The cabinet at the back of our motion ride needs its cover, which also carries the controller board so that one lift brings the electronics out.

Take the middle of the cabinet's top as datum, x sideways, y to the rear. The two side sheets end at this height, 228 over their outer faces, with M4 threads at x ±103, y ±26 in top flanges that reach in to x ±96. The front wall's outer face is at y -42, its top 2 below the datum. The rear wall's is at y 42, but its top edge lies 22 below the datum, and that opening must be covered. Sockets on the rear wall begin 37 below the datum.

The board, 190 x 72 mm and well under half a kilogram, hangs on 8 mm M3 standoffs at x -90, 0 and 90, y ±31. Dust and the odd spilled drink must stay out. Twenty a year.

A flat sheet with one fold does nearly all of it. I use 2 mm galvanised DX51D, laser cut and bent once, 228 mm wide to finish flush with the side sheets.

The rear opening sets the fold. The lip comes down outside the rear wall with a 2 mm gap and ends 26 mm below the datum. It laps the wall by 4 mm and stays 11 mm above the sockets, so plugs can be turned with the lid on. A spill there runs off outside the wall. In front there is a 2 mm slot under the lid. Bare metal would only slow the dust there, and a drink that runs over the front edge could creep in. Dust could also rise through the 2 mm gap inside the lip. So I stick on closed-cell foam tape, 6 mm wide and 3 mm thick: 192 mm under the front edge, between the side sheets' flanges, and more inside the lip, along its lower edge and up both ends to the bend. Pressed to 2 mm, the tape closes both gaps. Lower the lid 3 mm behind its place, with the front edge held just off the wall, then push it forward over its threads and let the front down, so that the lip's tape is pressed on and not scraped off. It comes off the same way in reverse.

Four 4.5 mm holes take the M4 screws, and six 3.4 mm holes the standoffs' M3 screws. The middle pair keeps a 190 mm board from drumming while the ride shakes. The free corners are rounded to 4 mm, since the lid is handled at every service.

The model, in FreeCAD:

```python
"""Cabinet lid. Its lip is folded down behind the rear wall. z = 0 lies on the sides, and the brief's datum is at y = 358.
Foam tape 6 x 3 is stuck under the front edge, and inside the lip along its lower edge and both ends; it is not drawn."""

import math

import FreeCAD as App
import Part
from FreeCAD import Vector

CAB_W = 228
CAB_FRONT = 316
CAB_REAR = 400
CAB_T = 2
LID_LIP = 28
LID_CORNER = 4
LID_SCREW = (103, 26)
BOARD_HOLES = [(x, y) for x in (-90, 0, 90) for y in (-31, 31)]

CAB_MID = (CAB_FRONT + CAB_REAR) / 2
LID_SCREWS = [(s * LID_SCREW[0], CAB_MID + k * LID_SCREW[1]) for s in (1, -1) for k in (1, -1)]
LID_HOLES = [(LID_SCREWS, 4.5), ([(x, CAB_MID + y) for x, y in BOARD_HOLES], 3.4)]

back = CAB_REAR + 2 * CAB_T
bottom = CAB_T - LID_LIP


def point(y, z):
    """Point of the section, on the lid's left end."""
    return Vector(-CAB_W / 2, y, z)


def bend(radius):
    """Quarter circle of the fold, from the top sheet to the lip."""
    m = radius * math.sqrt(0.5)
    return Part.Arc(
        point(CAB_REAR, radius - CAB_T),
        point(CAB_REAR + m, m - CAB_T),
        point(CAB_REAR + radius, -CAB_T),
    ).toShape()


# Sheet folded to an inner radius of one thickness
outer = bend(2 * CAB_T)
inner = bend(CAB_T)
top_end = Part.makePolygon([
    point(CAB_REAR, 0),
    point(CAB_FRONT, 0),
    point(CAB_FRONT, CAB_T),
    point(CAB_REAR, CAB_T),
])
lip_end = Part.makePolygon([
    point(back, -CAB_T),
    point(back, bottom),
    point(back - CAB_T, bottom),
    point(back - CAB_T, -CAB_T),
])
section = Part.Wire(top_end.Edges + [outer] + lip_end.Edges + [inner])
body = Part.Face(section).extrude(Vector(CAB_W, 0, 0))

# The front corners and the lip's lower corners are the only edges as long as the sheet is thick
corners = [e for e in body.Edges if abs(e.Length - CAB_T) < 1e-4]
lid = body.makeFillet(LID_CORNER, corners)

holes = [
    Part.makeCylinder(d / 2, 3 * CAB_T, Vector(x, y, -CAB_T))
    for places, d in LID_HOLES
    for x, y in places
]
lid = lid.cut(holes)

result = lid
Part.show(result)
```
